If the limit switches fail, a tilting camera cradle must stop against two fixed pins. Design the piece on its shaft that meets them. Zero is a shoulder on the shaft, 22.5 mm across. The worm wheel's face lies 6.35 mm above it, and this piece fills the gap, so its thickness also sets the wheel's height on the worm. The shaft is 20 mm. A key 6 mm wide rises 1.5 mm out of it; it starts at 0.85 mm with a rounded end of 3 mm radius. The pins are 4 mm across, 22 mm from the axis at ±118.8 degrees, counted from where the key points with the cradle level, and end at 4.85 mm. The cradle must stop at ±103 degrees. Other parts leave a radius of 26 mm free, but at 180 degrees the worm comes to 22.5 mm. Stop torque is 14 N m. 400 a year.

The angles fix the finger's width. Between ±103 and ±118.8 degrees lie 15.8 degrees, and 22 x sin 15.8 = 6 mm: half a pin plus half a finger, so the finger is 8 mm wide. It reaches 24.5 mm, past the pins but inside the 26. The rest is a 35 mm disc, which clears the worm by 5 mm.

I laser-cut it from 304 plate, but plate isn't accurate enough for the wheel's height. So I start from 7.94 mm and face both sides to 6.35.

At the stop the pin pushes with 14 / 0.0212 = 660 N. The finger's root sees about 40 MPa.

The key is the weaker point: because of its rounded end, only the upper 2.5 mm of the piece meets its full width. The clamp between shoulder and wheel must carry part of the torque. The bore is 20.1 mm and the keyway 6.1, so the piece slides on.

The part in OpenSCAD (millimetres):

```openscad
// Stop finger.

$fn = 96;

SEAT_D = 20;
WHEEL_KEY = [6, 4, 20];
KEY_RISE = 1.8;
FINGER_HUB = 35;
FINGER_R = 24.5;
FINGER_W = 8;
FINGER_T = 6.35;
FILLET_R = 1.5;

module outline() {
    // fillets where the finger meets the hub
    offset(r = -FILLET_R) offset(delta = FILLET_R) {
        circle(d = FINGER_HUB);
        // rounded finger tip
        offset(r = FILLET_R) offset(delta = -FILLET_R)
            translate([0, -FINGER_W / 2])
                square([FINGER_R, FINGER_W]);
    }
}

module keyed_bore() {
    key_w = WHEEL_KEY[0] + 0.1;
    circle(r = SEAT_D / 2 + 0.05);
    translate([0, -key_w / 2])
        square([SEAT_D / 2 + KEY_RISE, key_w]);
}

linear_extrude(height = FINGER_T)
    difference() {
        outline();
        keyed_bore();
    }
```
